- Right side of a floor-standing transformer case, 338 mm deep. It bears half the core and coils and takes both conduits.
- Heights are from the floor, "in" is from the outer face, and ± is from mid-depth.
- Floor anchors, M12 or half-inch: 32 in, ±142.
- Two trade size 1 conduits, 34.9 mm entries: 108 high, 22 and 82 in front of mid-depth.
- Shelf: M8 bolts 172 high, ±72. Its 33 kg acts 30 in.
- Front and back panels: M6 screws 23 in, 193 and 414 high. Their sloping tops start 46 in.
- Base rails, front and back: 6 mm rivet 76 high, M6 stud 106 high, both 23 in.
- Vent guards: M6, 516 high, ±122.
- Cover: M6, 592 high, ±131. Its sheet lies 608.5 high, with a 1.5 mm inside bend.
- Panel and cover screws are driven with the case closed.
- Cooling air enters front and back, below 52 mm.
- Dry room, some drips; 500 a year.

One sheet of 2 mm DC01 steel makes the wall, two corner posts and the foot, so no joint lies between shelf and anchors. It is laser-cut, folded and painted. Each shelf bolt brings 33 × 9.81 / 2 = 162 N, or 162 / (8 × 2) = 10 MPa on the hole's edge.

- **Posts:** 41 mm wide, which leaves 5 mm beside the panels' slopes. They stop 52 mm above the floor to let air in.
- **Foot:** 74 mm wide and 328 mm long, so its ends stay 1 mm clear of the post bends.
- **Anchor slots:** 28.7 × 14.2 mm, lying across the case. An anchor may sit 8 mm off either way.
- **Panel and cover holes:** 8.75 mm, for pressed-in M6 nuts, because nobody can hold a loose nut inside a closed case.
- **Top edge:** 607 mm high, 1.5 mm under the cover's sheet and so clear of its inside bend.

Two 10 mm holes low in the wall and a notch at the foot of each post complete the blank.

The model, in CadQuery:

```python
"""Right wall."""

import cadquery as cq

WIDTH, DEPTH, HEIGHT = 512, 338, 610
WALL_T = 2
PANEL_T = 1.5
RELIEF = 1  # how far a cut edge stays back from a bend
CORNER_R = 2  # on sheet corners that a hand can meet
POST_W, BASE_Z, FOOT_W = 41, 52, 74
ANCHOR_L, ANCHOR_W, ANCHOR_X, ANCHOR_Y = 28.7, 14.2, 224, 142  # slots for M12 or 1/2 inch anchors
CONDUIT_D, CONDUIT_YS, CONDUIT_Z = 34.9, (-82, -22), 108  # entries for trade size 1 conduit fittings
FOOT_HOLE_D, FOOT_HOLE_Y, FOOT_HOLE_Z = 10, 87, 36
COVER_SCREW_Y, COVER_SCREW_Z, GUARD_SCREW_Y, GUARD_SCREW_Z = 131, 592, 122, 516
PANEL_SCREW_X, PANEL_SCREW_ZS = 233, (193, 414)
RAIL_SCREW_Z = 76
RAIL_STUD_Z = 106  # a flush stud in each post earths the rail and keeps the corner square
NOTCH_W, NOTCH_H = 10, 11
CLINCH_HOLE = 8.75
BASE_RIVET_HOLE = 6.3
M6_HOLE = 6.6
M8_HOLE = 9
RAIL_STUD = 6
SHELF_BOLT_Y, SHELF_BOLT_Z = 72, 172
SIDES = (-1, 1)


def paired(*points):
    """Each point and its mirror image."""
    return [(s * u, v) for u, v in points for s in SIDES]


def make_left_wall():
    """Outer face on x = 0, with two corner posts and a foot folded toward +x."""
    half = DEPTH / 2
    post_x = WIDTH / 2 - PANEL_SCREW_X
    wall_h = HEIGHT - 2 * PANEL_T - BASE_Z
    foot_l = 2 * (half - 2 * WALL_T - RELIEF)
    centered = (False, True, False)

    wall_inside = (
        cq.Workplane("XY", origin=(WALL_T, 0, BASE_Z))
        .box(POST_W, DEPTH - 2 * WALL_T, wall_h, centered=centered)
        .edges("|Z and <X").fillet(WALL_T)
    )
    wall = (
        cq.Workplane("XY", origin=(0, 0, BASE_Z))
        .box(POST_W, DEPTH, wall_h, centered=centered)
        .edges("|Z and <X").fillet(2 * WALL_T)
        .cut(wall_inside)
    )

    foot_inside = (
        cq.Workplane("XY", origin=(WALL_T, 0, WALL_T))
        .box(FOOT_W, foot_l, BASE_Z, centered=centered)
        .edges("|Y and <X and <Z").fillet(WALL_T)
    )
    foot = (
        cq.Workplane("XY")
        .box(FOOT_W, foot_l, BASE_Z, centered=centered)
        .edges("|Y and <X and <Z").fillet(2 * WALL_T)
        .cut(foot_inside)
        .edges("|Z and >X").fillet(CORNER_R)
    )
    wall = wall.union(foot)

    anchor_slots = (
        cq.Workplane("XY")
        .pushPoints([(WIDTH / 2 - ANCHOR_X, s * ANCHOR_Y) for s in SIDES])
        .slot2D(ANCHOR_L, ANCHOR_W)
        .extrude(WALL_T)
    )
    wall = wall.cut(anchor_slots)

    for y, z, d in ((FOOT_HOLE_Y, FOOT_HOLE_Z, FOOT_HOLE_D), (SHELF_BOLT_Y, SHELF_BOLT_Z, M8_HOLE),
                    (GUARD_SCREW_Y, GUARD_SCREW_Z, M6_HOLE), (COVER_SCREW_Y, COVER_SCREW_Z, CLINCH_HOLE)):
        wall = wall.cut(cq.Workplane("YZ").pushPoints(paired((y, z))).circle(d / 2).extrude(WALL_T))

    for zs, d in ((PANEL_SCREW_ZS, CLINCH_HOLE), ((RAIL_SCREW_Z,), BASE_RIVET_HOLE), ((RAIL_STUD_Z,), RAIL_STUD)):
        wall = wall.cut(
            cq.Workplane("XZ").pushPoints([(post_x, z) for z in zs]).circle(d / 2).extrude(half, both=True)
        )
    notches = (
        cq.Workplane("XZ")
        .center(post_x, BASE_Z)
        .slot2D(2 * NOTCH_H, NOTCH_W, 90)
        .extrude(half, both=True)
    )
    return wall.cut(notches)


conduit_holes = (
    cq.Workplane("YZ")
    .pushPoints([(y, CONDUIT_Z) for y in CONDUIT_YS])
    .circle(CONDUIT_D / 2)
    .extrude(-WALL_T)
)

result = make_left_wall().rotate((0, 0, 0), (0, 0, 1), 180).cut(conduit_holes)
```
